Driven by an M3 × 0.5 stainless screw, this block carries a holder along two rods. Take heights from the slide's mounting face and widths from its centreline. The screw is 10 mm high. The rods are 5.8 mm high and 5 mm to each side, and run in ball bushes of Ø7 × 10 mm, which this part must hold parallel to the screw.

The holder has two arms, 15 mm apart inside and ending 8.5 mm high, each fixed by an M2.5 screw 11 mm high. It weighs 0.5 kg and is pushed with 4.9 N. Below, screw tips reach 1.6 mm high. At the motor end of its travel the block stops flat against an upright, which rises from a 1.2 mm floor with an inside bend of R1. At the other end the bushes must land first. Yearly need: 30,000.

Brass runs well on a stainless screw, so the thread is tapped straight into the block. Milling cuts the thread and both bush seats in one set-up, which keeps them parallel.

The arms set the width at 15 mm. The bushes reach 8.5 mm from the centre, so their seats are open at the sides. The seats are Ø7.1: the bushes are set on gauge rods in epoxy, which takes up small errors. At 7.5 mm long, the block leaves the bushes 2.5 mm proud at the end where they must land first.

The underside is 1.7 mm high, 0.1 mm above the screw tips. A 0.4 mm relief on its motor-side edge clears the bend but for 0.005 mm; a 0.15 mm chamfer would not. The M2.5 threads are 3.8 mm deep. Only 0.4 mm of brass lies between each of them and the bush seat below. Pushing 1 mm above the screw tips the block by only 4.9 N mm.

The model, in build123d:

```python
"""Nut block. Built with the screw along z and the block's height along y, measured from the mounting face."""

from build123d import *

AXIS_Z = 10
LEAD_IN = 0.2
ROD_OFFSET, ROD_Z = 5, 5.8
BUSH_D = 7
BLOCK_L, BLOCK_W = 7.5, 15
BLOCK_BOTTOM, BLOCK_TOP = 1.7, 13.4
BLOCK_CHAMFER = 0.15
BLOCK_RELIEF = 0.4  # the lower edge clears the bend of the motor upright, so that the block stops on its face
BUSH_SEAT_D = BUSH_D + 0.1  # room for the epoxy, in which the bushes are set on gauge rods
NUT_MOUTH_D = 3.6
LOAD_THREAD, LOAD_PITCH, LOAD_Z = 2.5, 0.45, 11  # M2.5, for the load
LOAD_MOUTH_D = 2.9
LOAD_DRILL_D = LOAD_THREAD - LOAD_PITCH
LOAD_THREAD_L, LOAD_DRILL_L = 3.8, 4.6
SCREW_D = 3
ROD_PLACES = [(-ROD_OFFSET, ROD_Z), (ROD_OFFSET, ROD_Z)]

with BuildPart() as block:
    with Locations((0, BLOCK_BOTTOM)):
        Box(BLOCK_W, BLOCK_TOP - BLOCK_BOTTOM, BLOCK_L, align=(Align.CENTER, Align.MIN, Align.MIN))
    chamfer(block.edges(), BLOCK_CHAMFER)
    with BuildSketch(Plane.YZ):  # relief for the bracket's bend
        with Locations((BLOCK_BOTTOM, BLOCK_L)):
            RegularPolygon(BLOCK_RELIEF, 4)
    extrude(amount=BLOCK_W / 2, both=True, mode=Mode.SUBTRACT)
    with Locations(*[Plane((x, y, 0), z_dir=(0, 0, -1)) for x, y in ROD_PLACES]):
        CounterSinkHole(BUSH_SEAT_D / 2, BUSH_SEAT_D / 2 + LEAD_IN, BLOCK_L, 90)
    with Locations(Plane((0, AXIS_Z, BLOCK_L), z_dir=(0, 0, 1)), Plane((0, AXIS_Z, 0), z_dir=(0, 0, -1))):
        CounterSinkHole(SCREW_D / 2, NUT_MOUTH_D / 2, BLOCK_L, 90)
    with Locations(*[Plane((i * BLOCK_W / 2, LOAD_Z, BLOCK_L / 2), z_dir=(i, 0, 0)) for i in (-1, 1)]):
        CounterSinkHole(LOAD_THREAD / 2, LOAD_MOUTH_D / 2, LOAD_THREAD_L, 90)
        Hole(LOAD_DRILL_D / 2, LOAD_DRILL_L)

result = block.part
```
